A small brushed motor needs its pinion. The shaft is hardened, 2 mm across and ground to h6, and turns at up to 5,600 rpm in both directions; stall torque is 10.9 N mm. The pinion drives a 25-tooth sintered wheel at 9.25 mm centres with a reduction of 25:12. The wheel is module 0.5, 20°, shifted in by half a module, and thinned by 0.08 mm for play.

Measured back from the shaft's front end, the wheel's 2.5 mm face lies between 0 and 2.9 mm, end play included, and the motor's nose begins at 4.4 mm. During assembly a plate with an 8 mm hole passes over the pinion. Grease is present. Quantity: 50,000 a year.

The reduction fixes 12 teeth. Unshifted, so few teeth would be undercut, so I shift them out by half a module to match the wheel. That gives 7.5 mm over the tips, which passes the 8 mm hole, and leaves 1.6 mm of metal between bore and tooth roots.

A straight spur form can be pressed from powder and sintered, the cheap way at this volume. The tooth force is only 10.9/3 = 3.6 N, so I leave the steel unhardened. Hardening would shift the bore, and the bore is what holds the pinion: 1.98 mm H7 on the 2 mm shaft, a press fit without key or glue.

The length is 3.3 mm. Flush with the shaft's end, it covers the wheel at both ends of its play and stays 1.1 mm off the motor's nose.

The model, in OpenSCAD:

```openscad
// Motor pinion.

$fn = 96;

MODULE = 0.5;
PRESSURE_ANGLE = 20;
SHIFT = 0.5;
PINION = 12;
PINION_L = 3.3;
PINION_BORE = 1.98;

FLANK_STEPS = 10;
ROOT_STEPS = 16;

function polar(r, angle) = [r * cos(angle), r * sin(angle)];

// Involute function, in degrees
function involute(angle) = tan(angle) * 180 / PI - angle;

// Involute spur outline with round roots and a tooth on +x. Pinions are shifted out.
module teeth(count) {
    step = 360 / count;
    pitch = MODULE * count / 2;
    base = pitch * cos(PRESSURE_ANGLE);
    root = pitch + MODULE * (SHIFT - 1.25);
    tip = pitch + MODULE * (SHIFT + 1);
    thickness = MODULE * (PI / 2 + 2 * SHIFT * tan(PRESSURE_ANGLE));

    // [radius, half angle of the tooth], closer together near the base circle
    radii = [for (i = [0:FLANK_STEPS]) base + (tip - base) * pow(i / FLANK_STEPS, 2)];
    flank = [for (r = radii)
        [r, thickness / 2 / pitch * 180 / PI + involute(PRESSURE_ANGLE) - involute(acos(min(base / r, 1)))]];

    // Root arc through the feet of two neighbouring teeth and the root circle
    foot = polar(base, step / 2 - flank[0][1]);
    depth = foot[0] - root;
    root_r = (pow(foot[1], 2) + pow(depth, 2)) / (2 * depth);
    root_span = atan2(foot[1], root_r - depth);
    root_arc = [for (i = [1:ROOT_STEPS - 1])
        let (a = root_span * (2 * i / ROOT_STEPS - 1))
        [root + root_r * (1 - cos(a)), root_r * sin(a)]];

    polygon([for (k = [0:count - 1]) each concat(
        [for (p = flank) polar(p[0], k * step - p[1])],
        [polar(tip, k * step)],
        [for (i = [FLANK_STEPS:-1:0]) polar(flank[i][0], k * step + flank[i][1])],
        [for (p = root_arc) polar(norm(p), (k + 0.5) * step + atan2(p[1], p[0]))]
    )]);
}

linear_extrude(PINION_L)
    difference() {
        teeth(PINION);
        circle(d = PINION_BORE);
    }
```
